Twenty a year are wanted of the last link before the fingertip joint in a haptic exoskeleton. It turns on a roll bearing, encloses the sensor that reads the roll, and carries an aluminium yoke.

Datum: the front face of the bearing's cap, on the roll axis; x toward the fingertip.
- Yoke: flat base 15 mm wide and 16.2 mm high at x 27.45, two M2 screws along x at y ±4.2.
- Cap: 15 mm square flange to x 3, then a 10 mm square spigot to x 11 with a keel 6.4 mm wide reaching down to z −7.5.
- Sensor board: 11 × 16.4 × 0.8 mm, corners cut 1.5 mm at 45°, centred on the roll axis, rear face at x 17.5, plugs 7 mm wide behind both ends. It is fitted after the bearing's shaft, whose head sweeps 9.2 mm across.
- Cover: closes the underside at z −7.5, M2 screw at x 23.95.
- Load: 4.8 N at the yoke, any direction. Its weight hangs on the finger.

Weight at the finger and the late-fitted board settle the form: a thin ABS box, 15 mm wide and open below, printed on its top.

Most of it is hollow. The sensor space is 11.3 mm wide, which clears the turning head by 1 mm and leaves side walls of 1.85 mm. The board slides up between ribs into a V-ended slot that centres it, and the roof is cut away behind it for one plug; the other comes out below.

The yoke needs something to hold to, so the last 7 mm are a full block. Two threaded inserts sit in its end face and one in its underside for the cover. The end inserts' holes are 3.6 mm deep and the cover's hole lies between them, 1.2 mm clear in width.

At the other end, ledges take the cap's spigot and keel with 0.15 mm a side for epoxy. The bond carries the load, so the cover stays a cover.

CAD program (build123d, mm):

```python
"""J4 housing."""

from build123d import *

CROSSING_TO_GIMBAL = 59.95
INSERT_D = 3
INSERT_HOLE = 3.6
ROLL_BEARING = dict(bore=3, outer=7, width=3, ring=4.3)  # 683ZZ
MAGNET_H = 2.5
PLAY = 0.15
LEAD_IN = 0.3
ENCODER_BOARD, ENCODER_BOARD_T, ENCODER_BOARD_CORNER, CHIP_H, AIR_GAP = 11, 0.8, 1.5, 1, 0.9
SOCKET_ROOM = (7.6, 2.2)
LONG_BOARD = 16.4
HEAD_STEP = (4.4, 0.4)
HEAD_H = 3.2
HEAD_CUP = 2.3
HEAD_TO_BOARD = HEAD_STEP[1] + HEAD_H - HEAD_CUP + MAGNET_H + AIR_GAP + CHIP_H + ENCODER_BOARD_T
CAP_FROM_CROSSING = 15.5
CAP_T = 3
SPACER_L = 5
CAP_L = 2 * ROLL_BEARING["width"] + SPACER_L
HOUSING_W, HOUSING_Z, HOUSING_R, COVER_T = 15, (-7.5, 7.5), 1.2, 2.5
CAVITY, SPIGOT, KEEL_W = 11.3, 10, 6.4
J4_CAVITY_END = 20.5
REAR_SCREW = 3.5
RIB_T, RIB_H = 1.2, 0.8
ROLL_BOARD_X = CAP_L + HEAD_TO_BOARD
BOARD_SLOT_X = (ROLL_BOARD_X - ENCODER_BOARD_T - 2 * PLAY, ROLL_BOARD_X)
YOKE_REACH = 17
YOKE_SCREW = 4.2
J4_HOUSING_L = CROSSING_TO_GIMBAL - CAP_FROM_CROSSING - YOKE_REACH
X = Vector(1, 0, 0)
Z = Vector(0, 0, 1)
CUT = Mode.SUBTRACT


def ends(size):
    """From and to; a single number is a width about the origin."""
    return sorted(size) if isinstance(size, (tuple, list)) else (-size / 2, size / 2)


def block(x, y, z, mode=Mode.ADD):
    spans = [ends(size) for size in (x, y, z)]
    with Locations(tuple(sum(span) / 2 for span in spans)):
        Box(*(hi - lo for lo, hi in spans), mode=mode)


def bar(x, y, z, radius, at=Location(), mode=Mode.ADD):
    """A prism along x with rounded long edges."""
    (x0, x1), (y0, y1), (z0, z1) = ends(x), ends(y), ends(z)
    with BuildSketch(Plane(at * Plane.YZ.offset(x0).location)) as section:
        with Locations(((y0 + y1) / 2, (z0 + z1) / 2)):
            RectangleRounded(y1 - y0, z1 - z0, radius)
    extrude(section.sketch, amount=x1 - x0, dir=Plane(at).x_dir, mode=mode)


def rod(d, at, way, length, mode=Mode.ADD):
    with Locations(Plane(at, z_dir=way)):
        Cylinder(d / 2, length, align=(Align.CENTER, Align.CENTER, Align.MIN), mode=mode)


def hole(d, at, way, depth, mouth=0):
    """A hole from a face; mouth is the diameter of its 90 degree countersink or lead-in."""
    rod(d, at, way, depth, CUT)
    if mouth:
        with Locations(Plane(at, z_dir=way)):
            Cone(mouth / 2, d / 2, (mouth - d) / 2, align=(Align.CENTER, Align.CENTER, Align.MIN), mode=CUT)


def seat(d, at, way, depth):
    hole(d, at, way, depth, d + 2 * LEAD_IN)


def insert_hole(at, way, depth=INSERT_HOLE):
    seat(INSERT_D, at, way, depth)


def along(sketch, x, mode=Mode.ADD):
    """Extrudes an end view (y, z) over the span x."""
    x0, x1 = ends(x)
    extrude(Plane.YZ.offset(x0) * sketch, amount=x1 - x0, dir=X, mode=mode)


def outline(corners, radius=0):
    with BuildSketch(mode=Mode.PRIVATE) as shape:
        with BuildLine():
            Polyline(*corners, close=True)
        make_face()
        if radius:
            fillet(shape.vertices(), radius)
    return shape.sketch


def board_slot():
    """The way of a long encoder board, seen along its axis. The board's cut corners stop in the V, which centres and clocks it for the epoxy."""
    side, top, flat = ENCODER_BOARD / 2 + PLAY, LONG_BOARD / 2, ENCODER_BOARD / 2 - ENCODER_BOARD_CORNER
    return outline([(side, -top), (side, top - side + flat), (flat, top), (-flat, top), (-side, top - side + flat), (-side, -top)])


def housing_box(length, cavity_end):
    """A channel, open below, with ledges for the cap's spigot and ribs for the encoder board."""
    bottom, top = HOUSING_Z
    bar((CAP_T, length), HOUSING_W, (bottom - COVER_T, top), HOUSING_R)
    block((0, length), HOUSING_W, (bottom - COVER_T, bottom), CUT)
    block((CAP_T, CAP_L), SPIGOT + 2 * PLAY, (-SPIGOT / 2, SPIGOT / 2 + 2 * PLAY), CUT)
    block((CAP_T, CAP_L), KEEL_W + 2 * PLAY, (bottom, 0), CUT)
    block((CAP_L, cavity_end), CAVITY, (bottom, CAVITY / 2), CUT)
    front, rear = BOARD_SLOT_X
    for side in (-1, 1):
        for x in ((front - RIB_T, front), (rear, rear + RIB_T)):
            block(x, (side * (CAVITY / 2 - RIB_H), side * CAVITY / 2), (bottom, CAVITY / 2))
    along(board_slot(), BOARD_SLOT_X, CUT)
    block((rear, rear + SOCKET_ROOM[1]), SOCKET_ROOM[0], (0, top), CUT)
    insert_hole((length - REAR_SCREW, 0, bottom), Z)


with BuildPart() as housing:
    housing_box(J4_HOUSING_L, J4_CAVITY_END)
    for y in (-YOKE_SCREW, YOKE_SCREW):
        insert_hole((J4_HOUSING_L, y, 0), -X)

result = housing.part
```
